- Cross-piece at the back of a chest of drawers. It joins the rear posts and holds the meeting edges of two back panels.
- Datum: the panels' front faces, and the line where the panels meet.
- The rear posts' inner faces are 784 mm apart. The joint must come apart with a screwdriver, worked from inside the chest.
- Back panels: 18 mm MDF, one above the line and one below, with a 1 mm gap. Each is fixed along its edge at five places, 176 mm apart, the middle one at mid-width.
- The shut drawers end 24 mm in front of the panels.
- Load: about 40 N of panel weight, and the panels' shear as they keep the chest square.
- Out of sight, indoors. 1,500 a year.

Two panels must be screwed to one piece, so its height comes from the screws. They run in two rows, 13 mm above and below the joint line, which keeps them 12.5 mm from the panels' edges. A rail 54 mm high gives each row 14 mm to its own edge.

It is planed pine, 18 mm thick, and leaves 6 mm behind the drawers. The ten pilots are 2.8 mm wide and 15 mm deep, so they don't break through.

The ends take a cam, bored from the inner face 34 mm in, and two dowels 32 mm apart. The outermost screws come close to the cams, but at mid-height the cam lies between the two rows, with about 5 mm of wood to each pilot. The long edges are eased by 2 mm.

The model, in CadQuery:

```python
"""Middle rear rail, drawn lying flat.

x = 0 is mid-width and z = 0 the inner face, toward the drawers.
The panels' front faces lie at z = 18, and the panels meet at y = 27.
"""

import cadquery as cq

TOP_W = 900
PROUD = 3
POST_W = 55
BOARD = 18  # the rail's thickness
EASE = 2
RAIL_H = 54
BACK_LAP = 26
CAM_D = 15
CAM_DEPTH = 13.5
CAM_EDGE = 34
CAM_BORE = CAM_D + 0.2
BOLT_BORE = 8
DOWEL_D = 8
DOWEL_DEPTH = 18
DOWEL_PITCH = 32
PILOT = 2.8
PILOT_DEPTH = 15
BACK_SCREWS = (-352, -176, 0, 176, 352)
SIDES = (-1, 1)
HALF_W = TOP_W / 2 - PROUD
OPEN_W = 2 * (HALF_W - POST_W)


def planed(length, width, thickness, radius):
    """Planed stock with its four long edges rounded; y = 0 is one edge."""
    return (
        cq.Workplane("XY")
        .box(length, width, thickness, centered=(True, False, False))
        .edges("|X")
        .fillet(radius)
    )


screw_rows = [(RAIL_H + s * BACK_LAP) / 2 for s in SIDES]

p = planed(OPEN_W, RAIL_H, BOARD, EASE)

for end in ("<X", ">X"):
    p = (
        p.faces(end)
        .workplane(origin=(0, RAIL_H / 2, BOARD / 2))
        .hole(BOLT_BORE, CAM_EDGE)
        .pushPoints([(t * DOWEL_PITCH / 2, 0) for t in SIDES])
        .hole(DOWEL_D, DOWEL_DEPTH)
    )

p = (
    p.faces("<Z")
    .workplane(origin=(0, RAIL_H / 2, 0))
    .pushPoints([(s * (OPEN_W / 2 - CAM_EDGE), 0) for s in SIDES])
    .hole(CAM_BORE, CAM_DEPTH)
)

p = (
    p.faces(">Z")
    .workplane(origin=(0, 0, BOARD))
    .pushPoints([(x, y) for x in BACK_SCREWS for y in screw_rows])
    .hole(PILOT, PILOT_DEPTH)
)

result = p
```
